- Job: one of two beams across a rail trolley's frame that carry the slewing deck. 20 a year, indoors.
- Datum: x from the track's middle, y forwards from the beam's centre line, z up from the frame's underside.
- Side members: inner faces at x = ±327, 140 high.
- The deck's seat plate is welded on at z = 140, from x = −327 to 160, reaching y = 30.
- Two motor bearers, 20 wide, are welded to a face at y = 35, at x = 117 and 183, z = 8 to 58.
- A junction box on the same face: four M5 screws at x = −272 and 72, z = 29 and 117.
- From below, at z = 0: a chain case's M6 stud at x = 150, y = 22; M5 screws for a cable clip at x = −120, y = 7.5 and for an earth lead at x = 100, y = 0.
- Worst load: 34 kN down at mid-span.

The neighbours ask for flat faces at the top, front and underside, 140 mm apart in height, so a rectangular tube fits without added plates. I take 140 × 70 × 4 in S235, which welds readily to the side members.

Treated as simply supported, 34 kN in the middle of 654 mm gives 34 × 0.654 / 4 = 5.6 kN m. The section modulus is about 56,000 mm³, so the stress is 99 MPa, well under the 235 MPa yield.

The tube is sawn square to 654 mm, since it butts between two flat faces. The screws for the box, the clip, the earth lead and the chain case's stud go into threads cut straight in the wall. Four millimetres holds five turns of M5, enough for these light parts, and nobody has to reach inside a closed tube with a nut. The M6 thread at y = 22 still lies on the flat, which ends at 27.5.

The model, in build123d:

```python
"""Front cross member. The origin is the tube's centre, 70 above the frame's underside."""

import math
from collections import namedtuple
from build123d import *

Case = namedtuple("Case", "length width depth lid terminals")
Drilling = namedtuple("Drilling", "place d depth tapped blind reamed", defaults=[False])
PITCH = {4: 0.7, 5: 0.8, 6: 1, 8: 1.25, 10: 1.5, 12: 1.75, 14: 2}
WHEEL_FLANGE_D = 166
AXLE_Z = WHEEL_FLANGE_D / 2
DRIVE_AXLE_Y = 790
PILLOW_H = 54
PAD_T = 16
FRAME_W = 794
TUBE_W, TUBE_R = 70, 7.5
TUBE_H, TUBE_WALL = 140, 4
FRAME_BOTTOM = AXLE_Z + PILLOW_H + PAD_T
FRAME_TOP = FRAME_BOTTOM + TUBE_H
FRAME_Z = FRAME_BOTTOM + TUBE_H / 2
INNER_X = FRAME_W / 2 - TUBE_W
CROSS_Y = 185
CROSS_FACE = CROSS_Y + TUBE_W / 2
TIE_CASE_L = 1356
TIE_CASE_END = 95
STANDOFF_X = 150
STANDOFF_PITCH = 662
SEAT_T = 15
SEAT_FACING = 1
SEAT_TOP = FRAME_TOP + SEAT_T
STOOL_H = 44
RING_Z = SEAT_TOP - SEAT_FACING + STOOL_H
RING_H = 50
PLATE_T = 8
RING_PAD_T = 17
DRUM_H = 90
PLATE_Z = RING_Z + RING_H + RING_PAD_T + DRUM_H
DECK_Z = PLATE_Z + PLATE_T
DECK_W = 956
CHANNEL_W = 66
CHANNEL_T = 5
WEB_Y = DECK_W / 2 - CHANNEL_W
ROLLER_RISE = 95
ROLLER_Z = DECK_Z + ROLLER_RISE
CHASSIS_CASE, CHASSIS_CASE_X, CHASSIS_CASE_Z = Case(360, 122, 72, 18, 54), -100, 226
DECK_CASE, DECK_CASE_X, DECK_CASE_Z = Case(160, 100, 45, 13, 8), 315, ROLLER_Z - 31
CASE_POST = (16, 25)
CASE_FIXING_INSET = 17
EARTH_XS = (100, 510)
DECK_EARTH_Z = DECK_Z + 30
CLIP_REACH = 12.5
TRAVEL_CLIP_X = -120
TRAVEL_CABLE_Y = 205
EAST, WEST, NORTH, SOUTH, UP, DOWN = (1, 0, 0), (-1, 0, 0), (0, 1, 0), (0, -1, 0), (0, 0, 1), (0, 0, -1)
BELOW = (Align.CENTER, Align.CENTER, Align.MAX)


def at(origin, z_dir=UP, x_dir=None):
    """A place whose z axis points along z_dir."""
    return Location(Plane(origin, x_dir=x_dir or (NORTH if abs(z_dir[0]) == 1 else EAST), z_dir=z_dir))


def grid(length, width):
    return [(i * length / 2, j * width / 2) for i in (-1, 1) for j in (-1, 1)]


def drillings(piece, places, d, depth, tapped=False, blind=False):
    """Holes at places of the product, in the coordinates of the piece that stands at `piece`."""
    return [Drilling(piece.inverse() * place, d, depth, tapped, blind) for place in places]


def drill(holes):
    """Cuts the holes; a blind one runs on at its core size and ends in the drill's point."""
    for hole in holes:
        with Locations(hole.place):
            Cylinder(hole.d / 2, hole.depth, align=BELOW, mode=Mode.SUBTRACT)
            if hole.blind:
                pitch = PITCH[hole.d] if hole.tapped else 0
                core, depth = (hole.d - pitch) / 2, hole.depth + 3 * pitch
                Cylinder(core, depth, align=BELOW, mode=Mode.SUBTRACT)
                with Locations((0, 0, -depth)):
                    Cone(0, core, core * math.tan(math.radians(20)), align=BELOW, mode=Mode.SUBTRACT)


def tube_section(width, height, wall=TUBE_WALL, r=TUBE_R):
    with BuildSketch() as section:
        RectangleRounded(width, height, r)
        RectangleRounded(width - 2 * wall, height - 2 * wall, r - wall, mode=Mode.SUBTRACT)
    return section.sketch


FRONT_CROSS, REAR_CROSS = (at((0, y, FRAME_Z)) for y in (CROSS_Y, -CROSS_Y))
TIE_Y = DRIVE_AXLE_Y + TIE_CASE_END - TIE_CASE_L / 2
STANDOFFS = [at((STANDOFF_X, TIE_Y + k * STANDOFF_PITCH, FRAME_BOTTOM), DOWN) for k in (1, 0, -1)]
CHASSIS_BOX = at((CHASSIS_CASE_X, CROSS_FACE, CHASSIS_CASE_Z), NORTH)
DECK_BOX = at((DECK_CASE_X, -WEB_Y - CHANNEL_T, DECK_CASE_Z), SOUTH)
BOXES = [(CHASSIS_BOX, CHASSIS_CASE), (DECK_BOX, DECK_CASE)]
EARTHS = [at((EARTH_XS[0], CROSS_Y, FRAME_BOTTOM), DOWN, WEST), at((EARTH_XS[1], -WEB_Y - CHANNEL_T, DECK_EARTH_Z), SOUTH, WEST)]  # on bare metal
TRAVEL_CLIP = at((TRAVEL_CLIP_X, TRAVEL_CABLE_Y - CLIP_REACH, FRAME_BOTTOM), DOWN, SOUTH)


def case_fixings(case):
    return grid(case.length - CASE_POST[0], case.width - 2 * CASE_FIXING_INSET)


CHASSIS_BOX_SCREWS, DECK_BOX_SCREWS = ([p * Pos(*xy) for xy in case_fixings(case)] for p, case in BOXES)
FRONT_CROSS_HOLES = [*drillings(FRONT_CROSS, [*CHASSIS_BOX_SCREWS, TRAVEL_CLIP, EARTHS[0]], 5, TUBE_WALL, tapped=True), *drillings(FRONT_CROSS, STANDOFFS[1:2], 6, TUBE_WALL, tapped=True)]
length = 2 * INNER_X
holes = FRONT_CROSS_HOLES
mitred = False

with BuildPart() as member:
    with BuildSketch(Plane.YZ):
        add(tube_section(TUBE_W, TUBE_H))
    extrude(amount=length / 2, both=True)
    if mitred:
        for side in (-1, 1):
            split(bisect_by=Plane((side * (length - TUBE_W) / 2, 0, 0), z_dir=(side, 1, 0)), keep=Keep.BOTTOM)
    drill(holes)

result = member.part
```
